Please design the frame of a pendulum wall clock. It surrounds the dial and the pendulum, guards the hands and rests against the wall. Take the centre of the dial's front face as datum.

- The dial is a steel disc, 197.4 mm across, and fits inside the top with about 0.1 mm all round. It is tack-welded to the frame from behind.
- The hands' cap nut reaches 17.5 mm in front. The hanger's rear face, which lies on the wall, is 32 mm behind.
- The hanger is steel, 24 mm wide, and bears up inside the top along two edges, 12 mm either side of centre, which are tack-welded to the frame.
- The bob is 68 mm across and hangs 211 mm below. It swings 10° each way about a point 40 mm above the datum. Leave it 15 mm.

Someone may pull down on the bottom with 30 N, and it mustn't stay bent. Stay within 450 x 225 mm and 0.6 kg. The wall should show around the pendulum. Dry rooms, gold look, 20,000 a year.

The frame has to go round a disc and a swinging bob and leave the wall in view, so it is a single band with half-round ends and no back. It is 200 mm wide, which leaves 0.09 mm round the dial, and 400 mm tall. The bob then clears the sides by 20 mm at full swing and the bottom by 54 mm at rest.

The depth is 18 mm in front of the dial, 0.5 mm more than the cap nut, plus 32 mm behind: 50 mm.

The pull sets the thickness. With its 200 mm straight sides, the band alone sees 0.389 x 30 x 99.4 = 1160 N·mm at the bottom; the dial, which keeps the sides apart, only lowers this. At 1.21 mm, Z is 12.2 mm³ and the stress 95 MPa, against 140 MPa for DC01 steel. The band weighs 0.49 kg.

It is sheared from slit coil with deburred edges, rolled at both ends and butt welded. The seam is at the top, where the hanger backs it up from inside. It is ground flush and painted gold after all welding.

The part in CadQuery (millimetres):

```python
"""Frame. The origin is at mid-height in the plane of the front edge, with +Y up and +Z toward the wall; the centre of the dial's front face is at (0, 100, 18)."""

import cadquery as cq

HEIGHT, WIDTH, DEPTH = 400, 200, 50
BAND_T = 1.21

# One strip with deburred edges; its butt seam at the top is welded, ground flush and not drawn
frame = (
    cq.Workplane("XY")
    .slot2D(HEIGHT, WIDTH, 90)
    .slot2D(HEIGHT - 2 * BAND_T, WIDTH - 2 * BAND_T, 90)
    .extrude(DEPTH)
)

result = frame
```
